Two shafts cross the frame of a 29 kg load-break switch, and this part closes the frame's left end and carries theirs. Sizes are in mm from the main shaft's axis.
- Mounting: a flat upright 43 behind the axis, with M10 bolts 130 above and 132 below.
- Two cross beams, 50 high and 40 deep, end at its inner side, centred 130 above and 122 below. Their front faces lie 27 in front of the axis. The bolts sit 18 outside the beams' ends.
- The earthing shaft runs 172 below the main shaft. Both are 25 thick and turn in bushes of 32 outside diameter, which are pushed on from the outer end.
- The shafts come with their cranks welded on and go in from the front.
- A short circuit pushes this end sideways with about 190 N. Each stroke ends in a blow.
- 300 a year.

How the shafts get in decides the shape. Each bush seat is a 32 mm bore with a gate 26 mm high, open to the front edge. The 25 mm shaft passes the gate; then the bush goes into the bore from outside and can't follow it out, being 6 mm wider than the gate.

The part is an angle, laser-cut from 3 mm S235 and folded once. Its web is 70 mm deep, from the beams' front faces to the upright, and 27 mm of it remain behind each bore. The foot turns outward by 30 mm and has two 11 mm holes, which a fitter reaches from outside the frame.

It is 355 mm long. The top is level with the upper beam, and the lower end leaves 12 mm of web under the earthing shaft's bore.

3 mm bears the weight; the blow on the bores is to be tested. The member is powder coated after the switch frame is welded, with both bores masked: a coat of 0.08 mm would narrow them to 31.84 mm, too tight for the 32 mm bushes.

CAD program (build123d, mm):

```python
"""Left side member.

The origin lies at the lower end, where the web's inner face meets the upright. The front looks to -y, and the main
shaft's axis is at y = -43, z = 200.
"""

from build123d import *

SIDES = (-1, 1)
CLEAR = {4: 4.5, 5: 5.5, 6: 6.6, 8: 9, 10: 11, 12: 13.5}
DEPTH = 800
POST = 40
REAR_RAIL = 25
REAR_RAIL_Y = DEPTH - POST - REAR_RAIL
UPRIGHT = (32, 80)
MOUNT_Y = REAR_RAIL_Y - UPRIGHT[1]
MOUNT_X, MOUNT_EDGE_X, MOUNT_Z = 250, 262, (1218, 1480)
STEEL_T, STEEL_R = 3, 3
WEB_X, MEMBER_D, MEMBER_Z = 232, 70, (1150, 1505)
SHAFT_Y, MAIN_Z, EARTH_Z = 612, 1350, 1178
SHAFT_GATE = 26
BUSH_D = 32


def rounded(points, radii):
    """A polygon with a radius at each corner; 0 leaves it sharp."""
    if sum(a[0] * b[1] - a[1] * b[0] for a, b in zip(points, [*points[1:], points[0]])) < 0:
        points, radii = points[::-1], radii[::-1]
    with BuildSketch() as outline:
        Polygon(*points, align=None)
        for point, radius in zip(points, radii):
            if radius:
                fillet(outline.vertices().sort_by_distance((*point, 0))[0], radius)
    return outline.sketch


def folded(points, thickness, radius):
    """The section of a sheet whose middle follows the points, with that inside radius at each bend."""
    path = [Vector(*point) for point in points]
    ways = [(b - a).normalized() for a, b in zip(path, path[1:])]
    corners, radii = [], []
    for side in SIDES:
        for point, before, after in list(zip(path, [ways[0], *ways], [*ways, ways[-1]]))[::side]:
            shift = Vector(0, 0, side).cross(before + after) * (thickness / 2 / (1 + before.dot(after)))
            turn = side * before.cross(after).Z
            corners.append((point.X + shift.X, point.Y + shift.Y))
            radii.append(0 if abs(turn) < 1e-9 else radius if turn > 0 else radius + thickness)
    return rounded(corners, radii)


def make_right_side_member():
    """An angle. Each shaft drops in through a gate in the web, and its bush then locks it there."""
    middle = STEEL_T / 2
    with BuildPart() as member:
        extrude(folded([(middle, -MEMBER_D), (middle, -middle), (MOUNT_EDGE_X - WEB_X, -middle)], STEEL_T, STEEL_R), MEMBER_Z[1] - MEMBER_Z[0])
        with BuildSketch(Plane.YZ):
            with Locations(*[(SHAFT_Y - MOUNT_Y, z - MEMBER_Z[0]) for z in (MAIN_Z, EARTH_Z)]):
                Circle(BUSH_D / 2)
                Rectangle(MEMBER_D, SHAFT_GATE, align=(Align.MAX, Align.CENTER))
        extrude(amount=STEEL_T, mode=Mode.SUBTRACT)
        with BuildSketch(Plane.XZ):
            with Locations(*[(MOUNT_X - WEB_X, z - MEMBER_Z[0]) for z in MOUNT_Z]):
                Circle(CLEAR[10] / 2)
        extrude(amount=STEEL_T, mode=Mode.SUBTRACT)
    return member.part


with BuildPart() as member:
    mirror(make_right_side_member(), Plane.YZ)

result = member.part
```
